At the top of a powered leg, a tube 50 mm wide and 30 deep hangs from a keyed shaft. This part joins the two.

- Shaft: 20 mm, with a key 6 mm wide whose top stands 12.5 mm from the axis.
- Along the shaft, the part fills the 61 mm between two clamping rings. The tube's middle is 34 mm from the inner ring.
- The tube meets the part from below, with its end cut to fit.
- A patient of 1,200 N stands 107 mm to the inner side of the tube, which gives 128 Nm at this joint.
- The leg must hang square to the shaft.
- Nothing may reach more than 22 mm from the axis, because a guard passes there.
- 600 a year, two in each machine.

This is a plain turned sleeve, 61 mm long and 40 mm across, in S235, which welds to the tube without trouble.

The diameter comes from the tube. At 40 mm it is wider than the tube's 30 mm depth, so the front and rear walls both end on the sleeve and can be welded all round. The tube's outer side wall stands only 2 mm from the sleeve's end, too little for a full fillet on its 3 mm, so its edge is bevelled first and the weld is kept off the end. The sleeve also stays inside the 22 mm radius. The wall is 10 mm thick, and 7.2 mm remain over the keyway.

The full 61 mm length takes the 128 Nm as a couple along the shaft. The pressure grows toward both ends, so the lever is two thirds of the length, 41 mm, and the force about 3.1 kN each way. That presses the ends of the bore with some 10 MPa, which is little for S235. The sleeve also gives the rings flat faces to clamp.

Welding pulls a bore out of round and out of square, and a reamer only follows the hole it finds. The sleeve is therefore welded on with an 18 mm bore and 0.5 mm to spare at each end. Only then is it bored square to the tube and reamed to 20 mm, its ends faced square to the bore at 61 mm, and the 6 mm keyway broached to 12.8 mm from the axis. The ends have 0.5 mm chamfers.

The part in build123d (millimetres):

```python
"""Hip hub. The shaft's axis is z, and the end at the inner ring is z = 0. The keyway's side, +x, is up in the machine, away from the tube."""

from build123d import *

LEAD_IN = 0.5
KEY = 6
KEY_TOP = 12.8
SHAFT_D = 20
HUB_D, HUB_X = 40, (219, 280)


def half_section(outside, inside=(), edge=LEAD_IN):
    """Half a turned piece: outside and inside are steps (diameter, length) from z = 0; its ends are chamfered."""
    def wall(steps, inward):
        points, z = [], 0
        for diameter, length in steps:
            points += [(diameter / 2, z), (diameter / 2, z + length)]
            z += length
        (first, _), (last, _) = points[0], points[-1]
        start = [(first - inward, 0), (first, edge)] if edge and first else [points[0]]
        end = [(last, z - edge), (last - inward, z)] if edge and last else [points[-1]]
        return start + points[1:-1] + end

    with BuildSketch(Plane.XZ) as half:
        Polygon(*wall(outside, edge), *wall(inside or [(0, sum(length for _, length in outside))], -edge)[::-1], align=None)
    return half.sketch


length = HUB_X[1] - HUB_X[0]
with BuildPart() as hub:
    revolve(half_section([(HUB_D, length)], [(SHAFT_D, length)]), Axis.Z)
    Box(KEY_TOP, KEY, length, align=(Align.MIN, Align.CENTER, Align.MIN), mode=Mode.SUBTRACT)

result = hub.part
```
